Two motor leads, 4 and 3.5 mm thick, must cross a robot's wrist joint without twisting: a loop of them winds on and off a drum that turns 270° with an aluminium tube of 18.06 mm outside and 15 inside, and from the drum they enter the tube. From the tube's end, the leads lie on a floor at 2 mm and a lid begins at 7.8; below the floor the drum passes a 47 mm hole that starts at −1, and a fast pulley hub ends at −2 round a free bore of 25, in which its shaft ends at −6. Both leads, wound one over the other, must fit a round room of 61; they may lie still at 3.3 diameters but flex at no less than 5, and pull with under 0.1 N m. Yearly need: 500.

The room sets the drum: 61 less twice the 7.5 mm of both leads is 46, so the rim is 45. The thin lead then winds at a radius of 24.3 and the thick one over it at 28, about 7 diameters each.

It is turned from 6061-T6 bar. Two grooves are milled in its face, and tumbling rounds their edges for the leads. Each groove takes a lead from the rim round into a 26 mm well over the tube, at 3.3 diameters, because there the lead no longer flexes. The grooves are 0.2 narrower than the leads and grip them.

A hub of 23 reaches down into the pulley's bore with 1 mm of air all round, which gives the seat its length. The 18.00 bore is 0.06 tight on the tube. Over 4 mm that gives about 24 MPa and holds 7 N m at a friction of 0.15, so no key is needed. The top stands 1.3 mm under the lid.

CAD program (CadQuery, mm):

```python
"""Lead drum. Its axis is z, and the lid lies toward +z; the tube's end, from which the brief measures, is at z = 121."""

import math
import cadquery as cq

J5_SHAFT_END = 115
J5_TUBE_D = 18
J5_TUBE_END = 121
BEAM_FACE = 120
J6_LEADS, LAID_BEND = (4, 3.5), 3.3  # power and encoder; the least radius of a cable that lies still, in diameters
LEAD_DRUM_D, LEAD_DRUM_HUB_D, LEAD_DRUM_WELL_D, LEAD_DRUM_ASIDE = 45, 23, 26, (4.5, 0.5)  # each lead enters the tube so far beside the axis
TRAY_FLOOR = 123
TRAY_TOP = 127.5
LEAD_NIP = 0.2


def polar(r, angle):
    return r * math.cos(math.radians(angle)), r * math.sin(math.radians(angle))


def steps(*runs, lead=0.5):
    """One side of a turned profile from (diameter, from z, to z), rising in z, with chamfered ends; a negative lead is for a bore."""
    points = [point for d, start, end in runs for point in ((d, start), (d, end))]
    (first, low), (last, high) = points[0], points[-1]
    return [(first - 2 * lead, low), (first, low + abs(lead)), *points[1:-1], (last, high - abs(lead)), (last - 2 * lead, high)]


def channel(centre, r, angles, run, width, depth):
    """The cutter of a groove that bends round a centre from one angle to another, and runs straight out at both ends."""
    first, last = angles
    middle, half = (first + last) / 2, width / 2

    def spot(angle, r, along=0.0):
        (x, y), (u, v) = polar(r, angle), polar(along, angle + 90)
        return centre[0] + x + u, centre[1] + y + v

    return (
        cq.Workplane("XY", origin=(0, 0, TRAY_TOP - depth))
        .moveTo(*spot(first, r + half, -run))
        .lineTo(*spot(first, r + half))
        .threePointArc(spot(middle, r + half), spot(last, r + half))
        .lineTo(*spot(last, r + half, run))
        .threePointArc(spot(last, r, run + half), spot(last, r - half, run))
        .lineTo(*spot(last, r - half))
        .threePointArc(spot(middle, r - half), spot(first, r - half))
        .lineTo(*spot(first, r - half, -run))
        .threePointArc(spot(first, r, -run - half), spot(first, r + half, -run))
        .close()
        .extrude(depth + 1)
    )


LEAD_DRUM_FOOT = J5_SHAFT_END + 1  # the drum is pressed on until the floor of its well meets the tube's end
WOUND_R = [LEAD_DRUM_D / 2 + sum(J6_LEADS[k:]) - d / 2 for k, d in enumerate(J6_LEADS)]  # the power lead winds over the encoder's


def drum_groove(k):
    """It takes a lead off the drum's rim, and round into the well."""
    r = LAID_BEND * J6_LEADS[k]
    angle = 180 + math.degrees(math.asin((r - LEAD_DRUM_ASIDE[k]) / (WOUND_R[k] - r)))
    return channel(polar(WOUND_R[k] - r, angle), r, (90, angle), 3, J6_LEADS[k] - LEAD_NIP, TRAY_TOP - TRAY_FLOOR)


outer = steps((LEAD_DRUM_HUB_D, LEAD_DRUM_FOOT, BEAM_FACE), (LEAD_DRUM_D, BEAM_FACE, TRAY_TOP))
inner = steps((J5_TUBE_D, LEAD_DRUM_FOOT, J5_TUBE_END), (LEAD_DRUM_WELL_D, TRAY_FLOOR, TRAY_TOP), lead=-0.5)

result = (
    cq.Workplane("XZ")
    .polyline([(d / 2, z) for d, z in outer + inner[::-1]])
    .close()
    .revolve(360, (0, 0, 0), (0, 1, 0))
)
for k in range(len(J6_LEADS)):
    result = result.cut(drum_groove(k))
```
